Robot modules plug together, and power at 48 V crosses each joint from a round contact board to spring pins. This part carries that board in the metal flange. Let the joint's face be z = 0, with z toward the mating module. The recess is at least 52 mm across with its floor at z = −2, and the mating module leaves room up to z = 6.5. The board is 42 mm across and 1.6 mm thick, with its underside at z = 1.5. Leads are soldered to it within 9 mm of diameter at the centre. M2.5 threads in the floor lie at (0, 17.5) and (0, −15.5).

The mating module has two 3 mm pins, 24.2 mm from the axis at 45° and 210°, reaching to z = −0.5. Turned right, they must pass; turned wrongly, they must be stopped with the modules more than 1 mm apart. We use 2,400 a year.

The holder insulates, spaces the board and acts as a key. Black acetal does all three, and it turns cleanly from rod on a lathe without a mould.

It is a shallow cup of 51.5 mm, which drops into the smallest recess with 0.25 mm all round. A 3.5 mm floor lifts the board to its height. A 12 mm hole in the middle gives the solder joints and leads room. The rim rises to z = 5, 1.9 mm above the board, and centres it in a 42.4 mm seat.

Two notches, 4 mm wide and open to the outside, let the 3 mm pins through with 0.5 mm on each side. They need that much: the play of the M2.5 screws in their 2.9 mm holes lets the holder turn by up to 0.7° and slide a little, which together shift a notch by up to 0.35 mm. In a 3.4 mm notch, with 0.2 mm on each side, a pin could catch by 0.15 mm even when the module is turned right; at 4 mm it still has 0.15 mm to spare. At any other angle at least one pin lands on the solid rim and holds the modules 5.5 mm apart. The pins are 165° apart, so half a turn doesn't fit either. Behind each notch 1 mm of rim remains round the board. The screw holes follow the off-centre threads, so the holder itself fits one way only.

The part in build123d (millimetres):

```python
"""Contact holder."""

import math
from functools import cache
from build123d import *

CLEAR = {2: 2.4, 2.5: 2.9, 3: 3.4, 4: 4.5, 5: 5.5, 6: 6.6}
LEAD = 0.5  # lead-in chamfer
EDGE = 0.3  # broken edge
KEY_CIRCLE = 48.4
KEY_ANGLES = (45, 210)
KEY_NOTCH = 4  # 0.5 on each side of a pin, as the screws' play shifts a notch by up to 0.35
RECESS_FLOOR = -2
HOLDER_D = 51.5
HOLDER_TOP = 5
HOLDER_SEAT = 1.5
CONTACT_D = 42
CONTACT_CIRCLE = 33
CONTACT_KEY = 1  # both screws stand this far off centre, so that a board or holder turned round misses its threads by 2
CONTACT_SCREW = 2.5
SOLDER_ROOM = 12


def chamfered(outline):
    """Corners (r, z); a third number breaks that corner by so much."""
    points = []
    for k, (r, z, *size) in enumerate(outline):
        for r1, z1, *_ in (outline[k - 1], outline[(k + 1) % len(outline)]) if size else ():
            share = size[0] / math.hypot(r1 - r, z1 - z)
            points.append((r + (r1 - r) * share, z + (z1 - z) * share))
        if not size:
            points.append((r, z))
    return points


def section(outline, plane=Plane.XY):
    """The half section of a piece that is round about the plane's z."""
    with BuildSketch(Plane(plane.origin, plane.x_dir, -plane.y_dir)) as sketch:
        with BuildLine():
            Polyline(*chamfered(outline), close=True)
        make_face()
    return sketch.sketch


def around(circle, angles, z=0, down=False):
    """Places on a bolt circle, facing +z or -z."""
    return [Rot(0, 0, angle) * Pos(circle / 2, 0, z) * Rot(180 * down, 0, 0) for angle in angles]


def contact_screws(z, down=False):
    """down: for the mating module, whose own board lies face down."""
    return [Pos(0, -CONTACT_KEY if down else CONTACT_KEY) * place for place in around(CONTACT_CIRCLE, (90, 270), z, down)]


BOARD_SEAT_D, BOARD_SEAT_LEAD = CONTACT_D + 0.4, 0.5


def holder_outline():
    seat, room = BOARD_SEAT_D / 2, SOLDER_ROOM / 2
    return [(room, RECESS_FLOOR), (HOLDER_D / 2, RECESS_FLOOR, LEAD), (HOLDER_D / 2, HOLDER_TOP, EDGE), (seat, HOLDER_TOP, BOARD_SEAT_LEAD), (seat, HOLDER_SEAT), (room, HOLDER_SEAT)]


@cache
def make_contact_holder():
    with BuildPart() as holder:
        revolve(section(holder_outline()), Axis.Z)
        with Locations(*contact_screws(0)):
            Hole(CLEAR[CONTACT_SCREW] / 2)
        with BuildSketch(*around(KEY_CIRCLE, KEY_ANGLES, RECESS_FLOOR)):
            SlotCenterPoint((KEY_NOTCH, 0), (0, 0), KEY_NOTCH)
        extrude(amount=HOLDER_TOP - RECESS_FLOOR, mode=Mode.SUBTRACT)
    return holder.part


result = make_contact_holder()
```
